- Purpose: hold the end bearing of an adjusting screw against the outside of a folded end plate.
- End plate: 4 mm aluminium with a 14 mm hole on the screw's axis and four M4 threads on a 34 mm circle, at 45° to the vertical.
- Bearing: 608, 8 x 22 x 7 mm, inner ring 12.5 mm over its shoulder. It lies against the plate's outer face.
- Screw: on one side its 8 mm journal ends in the bearing. On the other it passes right through, and a handwheel hub begins 15 mm from the plate.
- Other screw heads sit 50 mm above and below the axis.
- Load: 250 N along the axis, either way; the screw is turned slowly by hand.
- 100 a year, two per machine.

A turned cup does the whole job: it centres the bearing and traps its outer ring against the plate. The seat is 7 mm deep, the bearing's own width, so ring and flange both meet the plate. Behind it a 3 mm shoulder takes the outward push. Its 16 mm hole clears the turning inner ring.

At 10 mm thick the flange stops 5 mm short of the handwheel. The 46 mm diameter is what the four countersunk M4 heads need on their 34 mm circle, with room for a 1 mm chamfer on the edge a hand touches. Flush heads leave nothing for the turning wheel to catch.

6061 bar is ample for 250 N. Seat and mounting face are turned in one chucking, so the bearing stands square to the plate.

CAD program (CadQuery, mm):

```python
"""Bearing flange."""

import math
import cadquery as cq

CLEAR = {3: 3.4, 4: 4.5, 5: 5.5, 6: 6.6, 8: 9.0}
SUNK_HEAD = 2.24
LEAD_IN = 0.4
PRESS = 0.01
BEARING_FLANGE_D, BEARING_FLANGE_THICK, BEARING_FLANGE_CIRCLE = 46, 10, 34
BEARINGS = {"6201": (12, 32, 10, 18.4), "608": (8, 22, 7, 12.5), "F6800": (10, 19, 5, 12.9), "686": (6, 13, 5, 8.2)}  # bore, outside, width, inner ring


def polar(r, angle):
    return r * math.cos(math.radians(angle)), r * math.sin(math.radians(angle))


def circle_of(d, count, start=0):
    return [polar(d / 2, start + 360 * k / count) for k in range(count)]


def sunk(points, d, depth=None):
    """A hole for an ISO 10642 screw, whose head is flush."""
    return points.cskHole(CLEAR[d], SUNK_HEAD * d, 90, depth)


_, outside, width, _ = BEARINGS["608"]
flange = (
    cq.Workplane("XY")
    .circle(BEARING_FLANGE_D / 2)
    .extrude(BEARING_FLANGE_THICK)
    .faces(">Z").edges().chamfer(1)
    .faces(">Z").workplane(origin=(0, 0, BEARING_FLANGE_THICK))
    .hole(outside - 2 * 3)
    .cut(cq.Workplane("XY").circle((outside - PRESS) / 2).extrude(width))
    .faces("<Z").edges().chamfer(LEAD_IN)
)
flange = sunk(
    flange.faces(">Z").workplane(origin=(0, 0, BEARING_FLANGE_THICK))
    .pushPoints(circle_of(BEARING_FLANGE_CIRCLE, 4, 45)),
    4,
)

result = flange
```
